The right upper arm of a toy robot is a hollow body split by a vertical seam. This is the half that faces outward. Datum: shoulder axis and seam; positions are (rearward, up) in mm.

- Inner half: three 2.3 × 8 tapping screws come from it, at (−3, −23), (−1.2, 13.2) and (−8.8, −11.3), reaching 5.2 mm past the seam.
- Elbow axis at (0, −43.5): the forearm's 5.6 mm stub reaches 14 mm outward, and its tongue's face lies at 9.7 mm. The forearm swings from forward to straight down.
- A link turns on a pin 7 mm from the shoulder axis. The link's face is at 6.8 mm, the pin's end at 7.1 mm; the link must not slide off.
- A lamp lens, its 16.1 mm flange centred on the seam, faces forward and 20° up at (−18.3, 3.2). The flange lies 2.4 to 3.7 mm behind that point, along the lens's axis. Two keys on it, 3 mm wide and 18.2 mm over their ends, point up and down along the seam, with half their width in each shell, and stop the lens from turning.
- Elbow load 30 N; handled by children; white, unpainted. 100,000 a year.

A white, unpainted, hollow shape with this much detail calls for moulded ABS. The wall is 1.6 mm, and everything draws outward from the seam.

The elbow bearing is a boss with a 6.05 mm bore, loose enough for a plastic stub. Its face stands 10 mm from the seam, 0.3 mm off the forearm's tongue. The rim is cut away below and in front so that the tongue can swing.

The link's pin moves along its 7 mm circle as the arm turns. I therefore keep the link on with a full ring, 1.3 mm thick, standing 0.5 mm from the link, instead of a single stop.

Half of the lens's groove is moulded here and half in the mating shell, so closing the arm traps the flange without glue. The screw bosses have 1.8 mm pilots and end in spigots 1.2 mm long, which align the halves before the screws bite. Moulded hoses and panels give the armoured look.

The model, in FreeCAD:

```python
"""Right arm outer, in side view: X to the rear, Y up from the floor, with the seam on Z = 0.

The shoulder axis stands at (1, 205.5). The half is drawn toward +Z and mirrored at the end, so that outward is -Z.
"""

import math
import FreeCAD as App
import Part
from FreeCAD import Vector

WALL = 1.6
DRAFT = math.tan(math.radians(0.8))  # bosses, ribs and bores
LEAN = math.tan(math.radians(2))  # faces that show
PILOT_D = 1.8
BOSS_D = 4.6
SPIGOT = 1.2  # a screw's boss enters the other half so far


def polar(radius, angle, about=(0, 0)):
    return about[0] + radius * math.cos(math.radians(angle)), about[1] + radius * math.sin(math.radians(angle))


def rectangle(x0, x1, y0, y1):
    return [(x0, y0), (x1, y0), (x1, y1), (x0, y1)]


def panel(lo, hi, height, lo_bevel, hi_bevel=None):
    """A facet row's line: a drafted box whose two upper corners are cut back by (across, down)."""
    (a, b), (c, d) = lo_bevel, hi_bevel or lo_bevel
    lean = 1.3 * LEAN * (height + 1)
    return [(lo, 0), (lo + lean, height - b), (lo + lean + a, height), (hi - lean - c, height), (hi - lean, height - d), (hi, 0)]


SHOULDER = (1, 205.5)
UPPER_ARM = 43.5
ELBOW = (SHOULDER[0], SHOULDER[1] - UPPER_ARM)
ARM_X = 55
FOREARM_X = 60
POD, POD_R, POD_H = (2, 204.5), 19.8, 17.6
APRON_ROWS = [(186, -17.7, 18.5, 14, 0.66), (194, -19, 20.5, 15.5, 0.62), (204, -17.3, 21, 15.5, 0.58)]
APRON_NOTCH = [(-13.3, 184), (-5, 197.5), (8.5, 197.5), (13.3, 184)]
ARM_BLOCK = (175.7, 202, -14, 14, 12)
ARM_BACK = (159, 181, -2, 13.5, 11.6)
ELBOW_R, ELBOW_H = 13, 14.3
ELBOW_GAP = [(13.4, 104), (14.8, 120), (17, 139), (17, 190), (17, 240), (17, 290), (17, 337)]  # the rim is open here for the forearm's tongue
POD_LENS, POD_LENS_RISE = (-17.3, 208.7), 20
POD_RING_R, POD_LENS_R = 10.2, 6.9
HOSE_BLOCK = [(177, panel(-8, 10.5, 13.2, (2.5, 2.5))), (200, panel(-7, 10, 18, (2.5, 2.5)))]
HOSES, HOSE_R, HOSE_RIBS = (-1.7, 4.7), 2.1, 9
DAMPER_ROWS = [(197.5, -3, 7, 20.4, 0.86), (204, -3, 7, 20.5, 0.86), (210, -3, 7, 20.4, 0.86)]
DAMPER_ENDS = [(196, 199), (207.5, 211)]
POD_PANEL = [(-10, 200, 1), (-4, 198, 1), (-4, 213, 1), (-8.5, 211.5, 1)]
ARM_SCREWS = [(-2, 182.5), polar(13.3, 95, SHOULDER), polar(14.3, 232, SHOULDER)]  # the two in the pod face the torso
LINK_ARM = 7
LINK_T = 3.6
TONGUE_H = 4.7
STUB_D = 5.6
STUB_H = 9


def outline(corners, inset=0.0):
    """A closed polygon through corners (x, y) or (x, y, radius), moved inward by inset."""
    if sum(a[0] * b[1] - b[0] * a[1] for a, b in zip(corners, [*corners[1:], corners[0]])) < 0:
        corners = corners[::-1]
    spots, turns = [Vector(c[0], c[1], 0) for c in corners], []
    for k, c in enumerate(corners):
        a = (spots[k] - spots[k - 1]).normalize()
        b = (spots[(k + 1) % len(spots)] - spots[k]).normalize()
        bend = math.atan2(a.cross(b).z, a.dot(b))
        mitre = Vector(-a.y - b.y, a.x + b.x, 0) / (1 + a.dot(b))
        tip = spots[k] + mitre * inset
        if len(c) > 2 and c[2]:
            r = max(c[2] - math.copysign(1, bend) * inset, 0.15)
            back = r * math.tan(abs(bend) / 2)
            middle = tip + (b - a).normalize() * (r * (1 / math.cos(bend / 2) - 1))
            turns.append((tip - a * back, middle, tip + b * back))
        else:
            turns.append((tip,))
    edges = []
    for here, there in zip(turns, [*turns[1:], turns[0]]):
        if len(here) > 1:
            edges.append(Part.Arc(*here).toShape())
        edges.append(Part.makeLine(here[-1], there[0]))
    return Part.Wire(edges)


def slab(corners, z0, z1, inset=0.0, draft=DRAFT):
    """An outline extruded from z0 to z1. It narrows on the way by draft."""
    wires = [outline(corners, inset + draft * abs(z - z0)).translated(Vector(0, 0, z)) for z in (z0, z1)]
    return Part.makeLoft(wires, True, True)


def peg(at, d, z0, z1, draft=DRAFT):
    """A round boss or hole that is d across at z0 and narrows toward z1; a negative draft widens it."""
    h = abs(z1 - z0)
    return Part.makeCone(d / 2, d / 2 - draft * h, h, Vector(at[0], at[1], z0), Vector(0, 0, z1 - z0))


def turned(profile, at=(0, 0)):
    """A profile (r, z) or (r, z, corner radius) revolved about Z."""
    face = Part.Face(outline(profile))
    face.rotate(Vector(0, 0, 0), Vector(1, 0, 0), 90)
    return face.revolve(Vector(0, 0, 0), Vector(0, 0, 1), 360).translated(Vector(at[0], at[1], 0))


def laid(solid, at, way):
    """A round solid with its axis laid from at toward way, and its own seam underneath."""
    way = Vector(*way).normalize()
    x_dir = (way * way.z - Vector(0, 0, 1)).normalize()
    turn = App.Rotation(x_dir, way.cross(x_dir), way, "ZXY")
    return solid.transformed(App.Placement(Vector(*at), turn).toMatrix())


def above(solid, z=0.0):
    return solid.common(Part.makeBox(600, 600, 200, Vector(-300, -300, z))).Solids[0]


def bezier(points):
    curve = Part.BezierCurve()
    curve.setPoles(points)
    return curve.toShape()


def hollowed(rows, wall, columns):
    """Rows (level, sizes ...) moved a wall inward; columns says which way each size goes."""
    def cut(level):
        a, b = next((a, b) for a, b in zip(rows, rows[1:]) if level <= b[0])
        return [u + (v - u) * (level - a[0]) / (b[0] - a[0]) for u, v in zip(a, b)]

    first, last = rows[0][0] + wall, rows[-1][0] - wall
    rows = [cut(first), *(r for r in rows[1:-1] if first + 0.5 < r[0] < last - 0.5), cut(last)] if wall > 0 else rows
    out = []
    for k, row in enumerate(rows):
        a, b = rows[max(k - 1, 0)], rows[min(k + 1, len(rows) - 1)]
        out.append([v + columns.get(i, 0) * wall * math.hypot(1, (b[i] - a[i]) / (b[0] - a[0])) for i, v in enumerate(row)])
    return out


def lofted(sections, levels, wall, ruled):
    """Joins sections, each a chain of Bezier curves (across, height), and trims the body at the seam. Both ends lean in."""
    wires = []
    for curves, level in zip(sections, levels):
        t = (level - levels[0]) / (levels[-1] - levels[0])
        rake = LEAN if t < 0.3 else -LEAN if t > 0.7 else 0
        edges = []
        for curve in [*curves, (curves[-1][-1], curves[0][0])]:
            points = [Vector(u, level + rake * h, h) for u, h in curve]
            edges.append(Part.makeLine(*points) if len(points) == 2 else bezier(points))
        wires.append(Part.Wire(edges))
    return above(Part.makeLoft(wires, True, ruled, False, 8), -0.4 if wall > 0 else 0)


def swell(rows, wall=0.0):
    """A smooth half body through rows (level, from, to, height, fullness); fullness 0.55 is an ellipse, 1 nearly square."""
    rows, sections = hollowed(rows, wall, {1: 1, 2: -1, 3: -1}), []
    for _, lo, hi, h, k in rows:
        top, lean, rise = (lo + hi) / 2, 1.5 * LEAN * k * (h + 1), k * (h + 1) - 1
        sections.append([
            ((lo, -1), (lo + lean, rise), (top + k * (lo + lean - top), h), (top, h)),
            ((top, h), (top + k * (hi - lean - top), h), (hi - lean, rise), (hi, -1)),
        ])
    return lofted(sections, [r[0] for r in rows], wall, False)


def facet(rows, wall=0.0, blend=1.2):
    """A half body of flat or gently curved panels through rows (level, [(across, height), ...]), with its creases blended."""
    boxes = [(level, line[0][0], line[-1][0], max(h for _, h in line)) for level, line in rows]
    lines = [[c for p in line for c in p] for _, line in rows]
    inner = hollowed(boxes, wall, {1: 1, 2: -1, 3: -1})
    shapes = hollowed([(b[0], *line) for b, line in zip(boxes, lines)], wall, {})
    sections = []
    for (_, lo, hi, high), (_, *shape) in zip(inner, shapes):
        across, up = shape[::2], shape[1::2]
        line = [Vector(lo + (u - across[0]) * (hi - lo) / (across[-1] - across[0]), h * high / max(up) if h else -1, 0) for u, h in zip(across, up)]
        curves, start = [], line[0]
        for a, b, c in zip(line, line[1:], line[2:]):
            p, q = [b + (n - b) * min(blend / (n - b).Length, 0.45) for n in (a, c)]
            curves += [(start, p), (p, b, q)]
            start = q
        curves.append((start, line[-1]))
        sections.append([[(v.x, v.y) for v in curve] for curve in curves])
    return lofted(sections, [r[0] for r in inner], wall, True)


def relief(corners, crown, z0):
    """A raised panel that follows the body crown."""
    return slab(corners, z0, 50).common(crown)


def bosses(places, d):
    """What stands in a room for screws: columns that widen toward the wall."""
    return [peg(p, d, -2, 50, -DRAFT) for p in places]


def spigots(places):
    r = BOSS_D / 2
    return [turned([(0, -SPIGOT), (r - 0.3, -SPIGOT), (r, 0.3 - SPIGOT), (r, 0.2), (0, 0.2)], p) for p in places]


def pilot(at, z0, z1):
    """A hole for a tapping screw, with its lead-in at z0."""
    r = PILOT_D / 2
    return turned([(0, z0 - 0.3), (r + 0.3, z0 - 0.3), (r + 0.3, z0), (r, z0 + 0.3), (r - 0.009 * (z1 - z0), z1), (0, z1)], at)


def pod(wall=0.0):
    r, h = POD_R - wall, POD_H - wall
    crown = bezier([Vector(r, 0, -1), Vector(r - 0.4, 0, 0.57 * h), Vector(0.57 * r, 0, h), Vector(0, 0, h)])
    rest = Part.makePolygon([Vector(0, 0, h), Vector(0, 0, -1), Vector(r, 0, -1)])
    dome = Part.Face(Part.Wire([crown, *rest.Edges])).revolve(Vector(0, 0, 0), Vector(0, 0, 1), 360)
    return above(dome, -0.4 if wall > 0 else 0).translated(Vector(POD[0], POD[1], 0))


def on_pod_lens(profile):
    return laid(turned(profile), (*POD_LENS, 0), (*polar(1, 180 - POD_LENS_RISE), 0))


def arm_bodies(wall=0.0):
    base, h = -0.4 if wall else 0, ELBOW_H - wall
    r = ELBOW_R - wall
    crown = [(r - 0.4, h, 2.4 - wall), (7.8 - wall / 2, h), (6.3 - wall / 2, h + 3.2, 2.4 - wall), (0, h + 4)]
    blocks = [facet([(z, panel(y0, y1, height, (3.5, 3.5), (2, 2))) for z in (z0, z1)], wall) for z0, z1, y0, y1, height in (ARM_BLOCK, ARM_BACK)]
    fittings = [facet(HOSE_BLOCK, wall), swell(DAMPER_ROWS, wall)]
    notch = slab(APRON_NOTCH, 8 - wall, 30, -wall, -LEAN)
    armour = [body.cut(notch) for body in (pod(wall), swell(APRON_ROWS, wall))]
    return [*armour, *blocks, turned([(0, base), (r, base), *crown], ELBOW), *fittings]


def hose(y):
    (z0, low), (z1, high) = [(z, max(h for _, h in line)) for z, line in HOSE_BLOCK]
    ribs = [(HOSE_R - 0.4 * (k % 2), 3.4 + 0.72 * k) for k in range(2 * HOSE_RIBS + 1)]
    return laid(turned([(0, 0), (HOSE_R, 0.3, 1.5), *ribs, (0, 17.2)]), (y, z0 + 2.6, low + 0.2), (0, z1 - z0, high - low))


def arm_skin():
    bodies = arm_bodies()
    skin = bodies[0].multiFuse(bodies[1:])
    skin = skin.fuse(above(on_pod_lens([(0, -8), (POD_RING_R + 1.6, -8), (POD_RING_R, 0.9, 0.7), (0, 2)])))
    skin = skin.multiFuse([hose(y) for y in HOSES])
    skin = skin.multiFuse([swell([(z, -3.7, 7.7, 21.1, 0.86) for z in ends]) for ends in DAMPER_ENDS])
    skin = skin.fuse(relief(POD_PANEL, pod(-0.7), 9))
    skin = skin.cut(peg(ELBOW, 4, ELBOW_H + 4.2, ELBOW_H + 3.3, 0.5))
    return skin.multiFuse(spigots(ARM_SCREWS)).removeSplitter()


def arm_room():
    shift, r = FOREARM_X - ARM_X, POD_LENS_R
    cheek = TONGUE_H + 0.3 + shift
    bodies = arm_bodies(WALL)
    room = bodies[0].multiFuse(bodies[1:])
    room = room.fuse(slab(rectangle(ELBOW[0] - 1, ELBOW[0] + 10, ELBOW[1] + 5, ARM_BLOCK[0] + 5), -0.4, 9.5))  # the link's way
    room = room.fuse(above(on_pod_lens([(0, -9), (r + 2.6, -9), (r + 2.6, -5.4), (0, -5)]), -0.4))
    backing = slab(rectangle(-3, 5.1, -r - 4.2, r + 4.2), -0.6, 20, draft=-DRAFT)
    backing.rotate(Vector(0, 0, 0), Vector(0, 0, 1), -POD_LENS_RISE)
    room = room.cut(backing.translated(Vector(POD_LENS[0], POD_LENS[1], 0)))
    room = room.fuse(above(on_pod_lens([(0, -6), (r - 0.6, -6), (r - 0.6, -3.9), (r + 1.3, -3.8), (r + 1.3, -2.3), (r + 0.1, -2.2), (r + 0.1, -1.2), (r + 1.9, 1.4), (r + 1.9, 2.6), (0, 3)]), -0.4))  # the lens's groove
    room = room.fuse(laid(slab(rectangle(-1.6, 0.4, -r - 2.4, r + 2.4), -3.8, -2.3, draft=0), (*POD_LENS, 0), (*polar(1, 180 - POD_LENS_RISE), 0)))  # and its keys'
    room = room.fuse(slab([ELBOW, *(polar(*p, ELBOW) for p in ELBOW_GAP)], -0.4, cheek + 0.3))
    room = room.cut(peg(ELBOW, STUB_D + 3, cheek, 30, -DRAFT))
    room = room.fuse(peg(ELBOW, STUB_D + 0.45, cheek - 0.5, shift + STUB_H + 1.8))
    room = room.cut(bosses(ARM_SCREWS, BOSS_D + 0.2))
    room = room.multiFuse([pilot(p, -SPIGOT, 9) for p in ARM_SCREWS])
    keeper = shift + LINK_T / 2 + 0.5
    return room.cut(peg(SHOULDER, 2 * LINK_ARM + 1.3, keeper, 30, -DRAFT).cut(peg(SHOULDER, 2 * LINK_ARM - 1.3, keeper - 1, 31)))  # keeps the link on its peg


skin = arm_skin()
room = arm_room()

half = skin.cut(room).removeSplitter()

result = half.mirror(Vector(0, 0, 0), Vector(0, 0, 1))
Part.show(result)
```
